- Joins the front and rear posts at the foot of a console's frame, and is where the frame is bolted to its plinth.
- Datum: y back from the posts' front face; heights from the plinth's flat top, on which the rail lies.
- The posts' facing walls are at y 40 and 710. Posts are 25 wide, and the rail's outer face must be flush with theirs.
- M10 bolts pass downward at y 150, 375 and 600, 12.5 mm inside the outer face, with 20 mm washers on top. Each runs in a welded-in steel sleeve, 14 mm outside and 40 long, which takes the clamping force.
- Side-panel hooks reach over the rail at y 255 and 495. They leave a passage 26 wide and 42 high.
- The cabinet weighs up to 250 kg.
- Two per console, 120 a year; wiped with alcohol and water.

The rail must lie flat on the plinth, fit under the hooks and hold three bolt sleeves.

I use 304 tube, 25 wide, 40 high and 2 thick, sawn to 670 mm to fit between the posts and drilled in a jig. At 25 wide it is flush with the posts on both sides and leaves the hooks 1 mm of play; at 40 high it leaves them 2 mm.

A bolt pulling on the hollow tube alone would press its top wall in. Each sleeve therefore passes through both walls, in holes of 14.25 mm that give it 0.25 mm of play for welding. A 1 mm chamfer round each hole takes the weld, so that it can be ground flush: the washer sits on one side and the plinth on the other.

Posts close both ends. A 4 mm hole in the lower wall, at y 435, lets hot air out while the last seam is welded.

The model, in CadQuery:

```python
"""Bottom rail. The origin is the middle of the rail: 375 behind the posts' front face and 20 above the plinth's top."""

import cadquery as cq

DEPTH = 750
MIDDLE = DEPTH / 2
TUBE_W, TUBE_H, TUBE_T, TUBE_R = 25, 40, 2, 3
VENT_D = 4  # lets the air out of a rail while it is welded shut
FRAME_BOLT_SPOTS = [(0, k * 225) for k in (-1, 0, 1)]
BOLT_SLEEVE_D, WELD_PLAY, WELD_CHAMFER = 14, 0.25, 1  # the sleeve keeps a bolt from crushing the rail; its welds are dressed flush


def weld_seats(piece, side, places, d):
    """Holes through one wall of a tube for sleeves that stand on those places, chamfered for a weld that is dressed flush."""
    hole_d = d + WELD_PLAY
    return (
        piece.faces(side)
        .workplane(origin=(0, 0, 0))
        .pushPoints(places)
        .cskHole(hole_d, hole_d + 2 * WELD_CHAMFER, 90, depth=2 * TUBE_T)
    )


def tube(w, h, length):
    bore = (
        cq.Workplane("XY")
        .box(w - 2 * TUBE_T, length, h - 2 * TUBE_T)
        .edges("|Y")
        .fillet(TUBE_R - TUBE_T)
    )
    return cq.Workplane("XY").box(w, length, h).edges("|Y").fillet(TUBE_R).cut(bore)


def side_rail():
    return tube(TUBE_W, TUBE_H, 2 * (MIDDLE - TUBE_H))


rail = side_rail()
for side in ("<Z", ">Z"):
    rail = weld_seats(rail, side, FRAME_BOLT_SPOTS, BOLT_SLEEVE_D)

vent = cq.Workplane("XY").center(0, 60).circle(VENT_D / 2).extrude(-TUBE_H)
result = rail.cut(vent)
```
